- Carries 5 A at 5 kV from an SHV plug to a wire in a vacuum chamber, losing less than 0.5 W.
- Datum: tip of the contact pin, in mm.
- Plug: pin 1.32 to 1.37 across and 5.26 to 5.44 long, then a shank of 2.06 to 2.11.
- Ceramic: guide bore 2.25 from 10.95 to 12.45, then a metallised 45° cone opening to a 2.6 bore.
- Kovar hub: hole 2.47 from 34.7 to 36.1, sealed with silver-copper in a vacuum furnace at 820 °C. The hub's wall is 0.365 and must stay elastic.
- In the furnace the part stands tip down with no jig. Cold, it must not press on the ceramic.
- Chamber: push-on contact for a 2.4 pin, 7 free beyond the hub.
- 27 N push on the tip. Damp air at one end, vacuum at the other; -150 to 450 °C.
- 2,000 a year.

The hub decides the metal. Austenitic stainless would shrink about 0.7% more than Kovar after the furnace; ferritic 430 shrinks an estimated 0.16% more, and it resists rust at the contact. It conducts poorly, but about 7.7 mΩ at 5 A loses only 0.19 W.

The part is one piece, 44.4 mm long, from 2.4 mm drawn rod. That diameter suits both the hub and the chamber contact, so only the ends are turned. Bare, though, it won't seal dependably in the hub: at 820 °C in vacuum the steel keeps its oxide, and silver-copper wets it poorly. So before the ends are turned, the rod is plated with 5 µm of electrolytic nickel over a nickel strike, which silver-copper wets well. At about 2.41 mm it still leaves 0.06 mm in the hub's 2.47 mm hole. Turning then takes the nickel off the contact pin and the shoulder, so the pin keeps its size. The model below shows the rod at 2.4 mm, its size before plating.

- The pin is 1.35 mm across and 5.35 mm long, with a tapered point and a 0.2 mm radius at its root. 27 N / 1.43 mm² = 19 MPa.
- The 2.08 mm shank runs on through the guide to a 45° shoulder. In the furnace this stands in the ceramic's cone and sets depth and centre. After cooling it is 0.07 mm clear.
- Beyond the hub 8.3 mm stands free, its last 0.9 mm tapered to 2.0 mm.

CAD program (FreeCAD, mm):

```python
"""Conductor. One rod from the jack's contact pin to the vacuum pin, built along z from the contact pin's tip.
LENGTH and the names that end in _AT count from the jack's mouth, 5 mm before that tip."""

import FreeCAD as App
import Part
from FreeCAD import Vector

NOSE_AT = 1.8
CAVITY_AT = 15.95  # floor of the insulator's cavity
PIN_D, PIN_L, PIN_AT = 1.35, 5.35, 5.0  # contact pin
POINT_D, POINT_L = 0.5, 0.8  # its lead-in
SHANK_D = 2.08  # runs on through the cavity's floor
CORNER_R = 0.2  # turned inside corners
GUIDE_D, GUIDE_L = 2.25, 1.5  # guides the shank; the cone behind it seats the conductor in the furnace
ROD_D, LENGTH = 2.4, 49.4  # the rod before plating, which adds 0.005 of nickel all round
TIP_D, TIP_L = 2.0, 0.9
LIFT = 0.1  # shoulder to seat when cold: 0.03 of metallising, and the rod shrinks 0.07 toward the cap
CAVITY_L = CAVITY_AT - NOSE_AT
SEAT_Z = CAVITY_L + GUIDE_L
SHANK_END = NOSE_AT + SEAT_Z + LIFT - (GUIDE_D - SHANK_D) / 2 - PIN_AT
SHOULDER_L = (ROD_D - SHANK_D) / 2  # 45 degrees, like its seat
ROD_L = LENGTH - PIN_AT


def rim(part, d, z):
    """The circular edge of diameter d at height z."""
    circles = [e for e in part.Edges if isinstance(e.Curve, Part.Circle)]
    return [e for e in circles if abs(2 * e.Curve.Radius - d) + abs(e.Curve.Center.z - z) < 1e-4]


points = [(0, 0), (POINT_D / 2, 0), (PIN_D / 2, POINT_L), (PIN_D / 2, PIN_L), (SHANK_D / 2, PIN_L),
          (SHANK_D / 2, SHANK_END), (ROD_D / 2, SHANK_END + SHOULDER_L), (ROD_D / 2, ROD_L - TIP_L),
          (TIP_D / 2, ROD_L), (0, ROD_L), (0, 0)]
profile = Part.Face(Part.makePolygon([Vector(x, 0, z) for x, z in points]))
conductor = profile.revolve(Vector(0, 0, 0), Vector(0, 0, 1), 360)
conductor = conductor.makeFillet(CORNER_R, rim(conductor, PIN_D, PIN_L))

result = conductor
Part.show(result)
```
